Between the outer rings of two ball bearings in a drone motor goes this part, 160 a year. The bearings are 12 by 24 by 6 mm and sit in one housing bore of 23.99 mm, with 18 mm between their facing sides. A second spacer, 15 mm outside and 18 mm long within 0.02 mm, stands between the inner rings, turns with the shaft and is made of aluminium. A screw at the shaft's end clamps the inner rings on that spacer, and this must not load the balls. The propeller's lift, 100 N at most, may pass wholly or partly through the part from the lower outer ring to the upper. The motor warms up in use.

Length is what matters here. If this ring and the inner spacer differ, the shaft's screw pulls the inner rings out of line with the outer ones and squeezes the balls. So it is 18 mm long and held within 0.02 mm, like its partner. It is aluminium too, so both grow alike as the motor warms.

Turning gives two square faces and that length cheaply. The outside is 23.9 mm, a loose fit in the 23.99 mm bore, because the bearings are located by the housing and the spacer only has to slide in.

The bore is 21 mm. That keeps the ring on the outer rings' faces and leaves 3 mm all round to the turning spacer inside. The wall is 1.45 mm, about 100 mm² in section, so 100 N of lift is only 1 MPa and the ring hardly shortens.

CAD program (build123d, mm):

```python
"""Bearing spacer."""

from build123d import *

BEARING_D = 24
BEARING_W = 6
BEARING_ZS = (25.5, 49.5)
BOTTOM = (Align.CENTER, Align.CENTER, Align.MIN)


def make_ring(outside, bore, length):
    with BuildPart() as ring:
        Cylinder(outside / 2, length, align=BOTTOM)
        Hole(bore / 2)
    return ring.part


BEARING_GAP = BEARING_ZS[1] - BEARING_ZS[0] - BEARING_W
BEARING_SPACER = (BEARING_D - 0.1, 21, BEARING_GAP)

result = make_ring(*BEARING_SPACER)
```
